A thin ball bearing supports the far side of a robot's shoulder joint. Its outer ring is pressed into the aluminium arm and must not creep out as the joint swings to and fro for years. A part is needed to hold it.

Datum: the joint's axis and the bearing's outer face.
- Bearing: 100 × 116 × 8 mm. Its outer ring, with the seal fixed in it, begins at 105.5 mm diameter; the inner ring stays still while the arm turns and must not be touched.
- Arm: a flat seat up to 135 mm diameter, 0.15 mm below the bearing's face, with six M3 threads on a 126 mm circle.
- A fixed steel journal, 100 mm across, passes through the middle.
- The fixed cheek stands 4.6 mm beyond the bearing's face; screw heads must clear it.
- Small side loads only, since the journal can slide in the bearing.
- 1,500 a year.

Side loads are small, so a flat ring can do the job, and the space before the cheek is short. I laser cut it from 1.5 mm DC01 and zinc plate it. With button heads of 1.65 mm it stands 3.15 mm off the bearing, which leaves about 1.4 mm to the cheek.

The inner diameter is 111 mm. It laps the outer ring by 2.5 mm all round, stays nearly 3 mm outside the edge of the inner ring's side, and clears the journal by 5.5 mm. The outside is 134 mm, just inside the seat.

Because a bearing of full width stands 0.15 mm proud of the screw seat, the six M3 screws bend the thin ring slightly and keep it pressing on the bearing. A thick, stiff ring would need a much closer height to do the same. The normal width tolerance at this bore is 0 to −0.2 mm, though, so even with the seat cut to exact depth a narrow bearing can lie 0.05 mm below it. The ring then doesn't press on the bearing, but lets it creep no further than that gap. The 3.4 mm screw holes leave 2.3 mm of metal outside them.

The model, in CadQuery:

```python
"""Shoulder bearing retainer."""

import cadquery as cq

CLEARANCE = {3: 3.4, 4: 4.5, 5: 5.5, 6: 6.6, 8: 9}
BEARING = dict(J2=(100, 116, 8))
RETAINER_SHEET = 1.5
RETAINER = dict(pcd=BEARING["J2"][1] + 10, count=6, m=3, start=45)

result = (
    cq.Workplane("XY")
    .circle((RETAINER["pcd"] + 8) / 2)
    .circle((BEARING["J2"][1] - 5) / 2)
    .polarArray(RETAINER["pcd"] / 2, RETAINER["start"], 360, RETAINER["count"])
    .circle(CLEARANCE[RETAINER["m"]] / 2)
    .extrude(RETAINER_SHEET)
)
```
